This is the horizontal tail of a 2 m model glider, with its elevator. x is aft of the nose, y from the centre plane, z from the belly datum.

- Clamped between a seat at z 71 (x 926 to 996, up to 13 mm each side) and the fin's foot at z 79 (x 928 to 990, 9 mm each side).
- The foot's two tabs pass down through it at x 940 and 974. They are 4 mm long in x, and about 19 and 16 mm wide.
- Elevator hinge at x 1000, moving 20 degrees each way.
- Control horn on the elevator's underside at x 1014, y -16.75. Its 6 x 1.5 mm tang passes through the foam to a 13 x 11 mm backplate, 5.5 mm above the horn's base.
- A rudder passes down through the rear edge, behind x 1012, and swings 25 degrees each way.
- Lift 10 N up or down at 20 m/s.
- Every gram here needs ballast in the nose. 12,000 a year.

Weight so far aft counts most, so the tail is solid EPO bead foam at 65 g/l, steam moulded. It is 480 mm across and 130 mm deep at the root, about 0.05 m² in area. Thickness runs from 9 mm to 4.5 at the tips, so that beads still fill it.

Foam alone would bend, so a bed for a 4 mm carbon tube, 400 mm long, runs near the quarter chord, where lift does not twist the surface. A second bed, for a 3 mm tube, stiffens the elevator.

The elevator is part of the moulding. V grooves from above and below leave a web of foam 0.6 mm thick as its hinge, open enough for 25 degrees. Slits 3 mm wide free its ends. A V notch at the rear clears the rudder.

Flat recesses set the root to 8 mm between seat and foot, with slots for the tabs. Others sink the horn and its backplate, and leave 5.9 mm of foam between them, which the two squeeze to 5.5.

CAD program (FreeCAD, mm):

```python
"""Tailplane."""

import math
import FreeCAD as App
import Part
from FreeCAD import Vector

DRAFT = math.tan(math.radians(1))
PLAY = 0.1  # glue line and sliding play, a side
LEFT, RIGHT = -1, 1
WALL = 1  # of the blow-moulded fuselage shell, whose sections follow
HULL = [
    (0, 68, 70, 73, 2, 3, 3, 3, 2), (5, 65, 70, 77, 5, 8, 9, 8, 5), (14, 60, 70, 84, 8, 13, 16, 13, 9),
    (28, 53, 70, 93, 13, 18, 22, 19, 13), (57, 43, 70, 112, 21, 27, 31, 27, 21), (93, 34, 70, 131, 26, 32, 37, 33, 28),
    (130, 25, 70, 146, 30, 36, 41, 37, 32), (167, 18, 71, 157, 33, 39, 43, 41, 36), (204, 14, 72, 165, 35, 40, 44, 42, 40),
    (242, 13, 72, 169, 36, 41, 44, 43, 42), (280, 14, 72, 170, 36, 41, 43, 42, 42), (311, 15, 70, 170, 36, 39, 40, 40, 42),
    (358, 16, 64, 168, 34, 36, 37, 37, 40), (400, 18, 58, 167, 32, 34, 34, 35, 37), (442, 20, 52, 164, 29, 31, 31, 33, 33),
    (475, 21, 48, 158, 27, 28, 28, 28, 26), (503, 22.5, 46, 148, 25, 26, 26, 19, 15), (517, 23.2, 46, 128, 24.2, 25.2, 25.2, 14, 8),
    (521, 23.4, 46, 100, 24, 25, 25, 15, 7), (527, 23.6, 46, 81, 23.6, 24.6, 24.6, 19, 9), (541, 24.2, 46, 68, 23, 24, 24, 22, 15),
    (565, 25, 46, 64, 22, 23, 23, 23, 19), (650, 27, 46, 68, 20, 21, 21, 21, 19), (750, 29, 48, 70, 19, 20, 20, 20, 18),
    (868, 31, 51, 71, 18, 19, 19, 19, 19), (912, 32, 52, 70, 12, 13, 13, 13, 16), (960, 35, 53, 70, 10, 11, 11, 11, 15),
    (1004, 37, 54, 68, 8, 9, 9, 9, 13)]
SEAT_X = (926, 996)
TROUGH_Z = 64
WEB = 0.6
WEB_WIDTH = 3
SLIT = 3
ELEVATOR_THROW = (-20, 20)
TAILPLANE_Z, ELEVATOR_X, ELEVATOR_Y = 75, 1000, 215
TAILPLANE = [(0, 916, 1046, 9), (22, 918.5, 1045.5, 9), (62, 923.5, 1044.7, 9), (190, 945, 1041, 8), (222, 962, 1039, 7), (235, 987, 1037, 5.5), (240, 1015, 1032, 4.5)]
ELEVATOR_NOTCH = [(1012, 8), (1052, 26)]
TAIL_EDGE, TAIL_ROOT = 4, 8  # thickness at the trailing edges, and between seat and fin foot
TAIL_SPAR, TAIL_SPAR_AT = (4, 3, 400), (957, 73.5)  # x, z
ELEVATOR_STIFFENER, ELEVATOR_STIFFENER_AT = (3, 2, 350), (1007.5, 73.8)
FOOT_X = (928, 990)
FOOT_HALF = 9
TAIL_SCREW_X, TAIL_SCREW_Z, FOOT_TAB = (940, 974), 59, 4
SOCKET_WALL = 1.6
HORN_THICK, HORN_BASE, HORN_BASE_X, TANG = 1.5, (14, 9, 1.2), 14, 6
SQUEEZE = 0.2
TAIL_HORN_HOLES, TAIL_GRIP = (10.5, 14, 17.25), 5.5
BACKPLATE = (13, 11, 1)


def eased(rows, count, weight=1.0):
    """Sections at even steps, on curves that pass through the rows and never overshoot them."""
    steps = [math.hypot(b[0] - a[0], weight * max(abs(v - u) for u, v in zip(a[1:], b[1:]))) for a, b in zip(rows, rows[1:])]
    rates = [[(v - u) / h for u, v in zip(a, b)] for a, b, h in zip(rows, rows[1:], steps)]
    slopes = [rates[0], *([2 * p * q / (p + q) if p * q > 0 else 0 for p, q in zip(a, b)] for a, b in zip(rates, rates[1:])), rates[-1]]
    out = []
    for i in range(count):
        s, k = i * sum(steps) / (count - 1), 0
        while k < len(steps) - 1 and s > steps[k]:
            s, k = s - steps[k], k + 1
        t, h = s / steps[k], steps[k]
        out.append([(1 + 2 * t) * (1 - t) ** 2 * a + t * (1 - t) ** 2 * h * p + t * t * (3 - 2 * t) * b + t * t * (t - 1) * h * q
                    for a, b, p, q in zip(rows[k], rows[k + 1], slopes[k], slopes[k + 1])])
    return out


def frame(x, keel, chine, top, bilge, flank, half, side, shoulder):
    """Poles of the two curves of a half section: keel to chine, chine to top. Both leave the centre plane with draft."""
    low, high = chine - keel, top - chine
    poles = [(0, keel), (0.55 * bilge, keel + DRAFT * bilge), (bilge, keel + 0.1 * low), (flank, keel + 0.6 * low), (half, chine),
             (side, chine + 0.45 * high), (shoulder, chine + 0.88 * high), (0.55 * shoulder, top - DRAFT * shoulder), (0, top)]
    return [Vector(x, y, z) for y, z in poles]


def inset(frames, wall, ends):
    """The frames of the room behind a wall; ends: how far its first and last frame move along x."""
    out, last = [], len(frames) - 1
    for i, f in enumerate(frames):
        ring = [Vector(f[1].x, -f[1].y, f[1].z), *f, Vector(f[7].x, -f[7].y, f[7].z)]
        out.append([])
        for j, p in enumerate(f):
            around = (p - ring[j]).normalize() + (ring[j + 2] - p).normalize()
            along = frames[min(i + 1, last)][j] - frames[max(i - 1, 0)][j]
            inward = along.cross(around).normalize() * (wall / (around.Length / 2))
            if i in (0, last):
                inward = inward + along * ((ends[i == last] - inward.x) / along.x)
            out[-1].append(p + inward)
    return out


def bezier(*poles):
    curve = Part.BezierCurve()
    curve.setPoles(list(poles))
    return curve.toShape()


def skin(frames):
    """The right half of a smooth skin through frames."""
    halves = [Part.Wire([bezier(*f[:5]), bezier(*f[4:])]) for f in frames]
    return Part.makeLoft(halves, False, False, False, 8)


hull = skin(inset([frame(*r) for r in eased(HULL, 64, 2)], WALL, (WALL, 1)))


def room(x, z):
    """Half-width inside the hull."""
    line = Part.Line(Vector(x, 0, z), Vector(x, 1, z))
    return max(hit.Y for face in hull.Faces for hit in line.intersectCS(face.Surface)[0])


def slab(y, nose, tail, thick):
    """A round-nosed plate section along x, full enough for foam beads to fill."""
    shoulder = nose + min(1.5 * thick, (tail - nose) / 4)

    def spot(x, z):
        return Vector(x, y, TAILPLANE_Z + z)

    sides = []
    for half in about(0, thick):
        edge = math.copysign(TAIL_EDGE / 2, half)
        sides.append([bezier(spot(nose, 0), spot(nose, half), spot(shoulder, half)),
                      bezier(spot(shoulder, half), spot(nose + 0.6 * (tail - nose), half), spot(tail, edge))])
    back = Part.makeLine(spot(tail, -TAIL_EDGE / 2), spot(tail, TAIL_EDGE / 2))
    return Part.Wire([*sides[0], back, *sides[1][::-1]])


def prism(points, way):
    """An outline drawn out along a vector."""
    return Part.Face(Part.makePolygon([*points, points[0]])).extrude(way)


def block(x, y, z):
    """A box between limits."""
    return Part.makeBox(x[1] - x[0], y[1] - y[0], z[1] - z[0], Vector(x[0], y[0], z[0]))


def about(middle, size):
    return middle - size / 2, middle + size / 2


def symmetric(half):
    return [*half, *((x, -y) for x, y in reversed(half))]


def horn_seats(at, grip):
    """What the foam lacks under a horn: its seat, the slot for its tang, the backplate's seat."""
    return [seat.translated(at) for seat in (
        block(about(HORN_BASE_X, HORN_BASE[0] + 1), about(0, HORN_BASE[1] + 1), (-5, -SQUEEZE)),
        block(about(HORN_BASE_X, TANG + 0.2), about(0, HORN_THICK + 0.2), (-1, grip + 1)),
        block(about(HORN_BASE_X, BACKPLATE[0] + 1), about(0, BACKPLATE[1] + 1), (grip + SQUEEZE, grip + 8)))]


def hinge_groove(way, opening, span, web=WEB):
    """A V groove that ends at the hinge's web."""
    spread = WEB_WIDTH / 2 + 20 * math.tan(math.radians(opening / 2))
    outline = [(-WEB_WIDTH / 2, web / 2), (WEB_WIDTH / 2, web / 2), (spread, 20 + web / 2), (-spread, 20 + web / 2)]
    return prism([Vector(ELEVATOR_X + x, span[0], TAILPLANE_Z + way * z) for x, z in outline], Vector(0, span[1] - span[0], 0))


def channel(x, z, size, depth=15):
    """A round-bottomed bed for a spanwise tube whose middle lies at y = 0; it is open downward."""
    radius, start = size[0] / 2 + PLAY, -size[2] / 2 - 0.5
    a, b = Vector(x - radius, start, z), Vector(x + radius, start, z)
    c, d = Vector(x + radius, start, z - depth), Vector(x - radius, start, z - depth)
    arc = Part.Arc(a, Vector(x, start, z + radius), b).toShape()
    outline = Part.Wire([arc, Part.makeLine(b, c), Part.makeLine(c, d), Part.makeLine(d, a)])
    return Part.Face(outline).extrude(Vector(0, size[2] + 1, 0))


def socket_half(x):
    """Half-width of the tail seat's sockets, which bear on the shell at the screws and pass the rim above them."""
    return round(min(room(x, TAIL_SCREW_Z), room(x, TROUGH_Z) - 0.06) - 0.04, 2)


def tab_half(x):
    """Half-width of the fin foot's tab at a tail screw."""
    return round(socket_half(x + FOOT_TAB / 2) - SOCKET_WALL - 0.15, 1)


def tailplane_slits():
    return [block((ELEVATOR_X - WEB_WIDTH / 2 - 0.3, 1060), about(side * ELEVATOR_Y, SLIT), (60, 90)) for side in (LEFT, RIGHT)]


rows = eased(TAILPLANE, 14, 2)
rows = [(-y, *rest) for y, *rest in rows[:0:-1]] + rows
under, over = about(TAILPLANE_Z, TAIL_ROOT)
horn_at = Vector(ELEVATOR_X, -(TAIL_GRIP / 2 + TAIL_HORN_HOLES[1]), TAILPLANE_Z - TAIL_GRIP / 2)

tailplane = Part.makeLoft([slab(*row) for row in rows], True, False, False, 8)
tailplane = tailplane.cut([
    *(hinge_groove(way, ELEVATOR_THROW[1] + 5, (-ELEVATOR_Y, ELEVATOR_Y)) for way in (-1, 1)),
    *tailplane_slits(),
    prism([Vector(x, y, 60) for x, y in symmetric(ELEVATOR_NOTCH)], Vector(0, 0, 30))])
tailplane = tailplane.cut([
    block((SEAT_X[0] - 0.5, SEAT_X[1] + 0.5), (-13, 13), (60, under)),
    block((FOOT_X[0] - 0.5, FOOT_X[1] + 0.5), about(0, 2 * FOOT_HALF + 1), (over, 90)),
    *(block(about(x, FOOT_TAB + 0.4), about(0, 2 * tab_half(x) + 0.4), (55, 95)) for x in TAIL_SCREW_X),
    *(channel(*at, size) for at, size in ((TAIL_SPAR_AT, TAIL_SPAR), (ELEVATOR_STIFFENER_AT, ELEVATOR_STIFFENER))),
    *horn_seats(horn_at, TAIL_GRIP)])

result = tailplane.removeSplitter()
Part.show(result)
```
